An air cylinder beside a robot's vertical arm carries part of its weight. Its rod points down and has to be tied to the arm's foot.

Seen from above, from the arm's axis (x, y in mm):

- the foot's flat underside spans x = -1 to 49 and y = -25 to 25, and an ear at the same level carries it on to x = 83, over y = -34 to 34; two M8 screws pass up through it at (33, -9) and (33, 9);
- the rod, 12 mm thick with an M10 x 1.25 end, hangs at (-16, -108), level with that underside;
- a set screw in the foot at (4.5, 0) must stay within reach of a key from below.

The rod pulls upward with 340 N at the usual 0.49 MPa and 550 N at the highest supply pressure, 0.79 MPa. The part travels with the arm, so it should be light. Yearly need: 300.

Foot and rod end at the same level, so a flat plate under both does the job. It is cut by laser from 10 mm 6061-T6, which keeps the moving mass down; the holes are drilled in a jig.

The rod lifts the outer end, and the plate bends over the foot's edge at y = -25. At the highest pressure that is 550 N x 83 mm = 46 N m. The plate is about 58 mm wide there, which gives 47 MPa, well within the alloy. The same lever puts about 1.1 kN on the M8 farther from the rod.

From the foot the outline narrows to 41 mm at the rod, where less bending is left. The rod's hole is 10.2 mm, so the 12 mm rod has a shoulder to sit on and a nut below pulls it tight. That shoulder is only 0.9 mm wide, or 31 mm²: an M10's usual 45 N m would press on it with some 22 kN, or 700 MPa, and sink it into the alloy, which yields at about 275 MPa. The nut therefore gets 10 N m and threadlocker; that gives 5 kN and 160 MPa, still nine times the rod's highest pull. A 6.6 mm hole at (4.5, 0) lets the key through to the set screw.

The model, in build123d:

```python
"""Rod plate."""

from build123d import *

CLEARANCE = {3: 3.4, 4: 4.5, 5: 5.5, 6: 6.6, 8: 9, 10: 11, 16: 18, 20: 22}
COLUMN_PORTS = [(33, -9), (33, 9)]
END_RIGHT = 49
END_LOCK_X = 4.5
BALANCE_AT = (-16, -108)
ROD_PLATE_T = 10
ADD = Mode.ADD
CUT = Mode.SUBTRACT
WAYS = {"+X": (1, 0, 0), "-X": (-1, 0, 0), "+Y": (0, 1, 0), "-Y": (0, -1, 0), "+Z": (0, 0, 1), "-Z": (0, 0, -1)}


def point(axis, at, u, v):
    """u and v are the other two coordinates, in the order x, y, z."""
    return {"X": (at, u, v), "Y": (u, at, v), "Z": (u, v, at)}[axis]


def facing(way, at, points=((0, 0),)):
    """Places whose own z points along the way."""
    return [Location(Plane(point(way[1], at, *p), (0, 1, 0) if way[1] == "X" else (1, 0, 0), WAYS[way])) for p in points]


def across(axis, at):
    return {"X": Plane.YZ, "Y": Plane.XZ, "Z": Plane.XY}[axis].offset(-at if axis == "Y" else at)


def outline(axis, at, corners):
    """A sketch across the axis; a corner's third number is its radius."""
    with BuildSketch() as flat:
        Polygon(*[c[:2] for c in corners], align=None)
        for c in corners:
            if len(c) > 2:
                fillet(flat.vertices().sort_by_distance((c[0], c[1], 0))[0], c[2])
    return across(axis, at) * flat.sketch


def prism(axis, corners, start, end, mode=ADD):
    extrude(outline(axis, min(start, end), corners), abs(end - start), dir=WAYS["+" + axis], mode=mode)


def rounds(axis, d, start, end, points=((0, 0),), mode=ADD):
    with Locations(*facing("+" + axis, (start + end) / 2, points)):
        Cylinder(d / 2, abs(end - start), mode=mode)


def holes(axis, d, start, end, points=((0, 0),)):
    rounds(axis, d, start, end, points, CUT)


x, y = BALANCE_AT
with BuildPart() as plate:
    prism("Z", [(END_RIGHT, 20, 4), (2, 20, 8), (x - 16, y + 10, 20), (x - 16, y - 16, 12), (x + 18, y - 16, 12), (END_RIGHT, -20, 20)], -ROD_PLATE_T, 0)
    holes("Z", CLEARANCE[8], -ROD_PLATE_T, 0, COLUMN_PORTS)
    holes("Z", CLEARANCE[6], -ROD_PLATE_T, 0, [(END_LOCK_X, 0)])  # lets a key through
    holes("Z", 10.2, -ROD_PLATE_T, 0, [BALANCE_AT])

result = plate.part
```
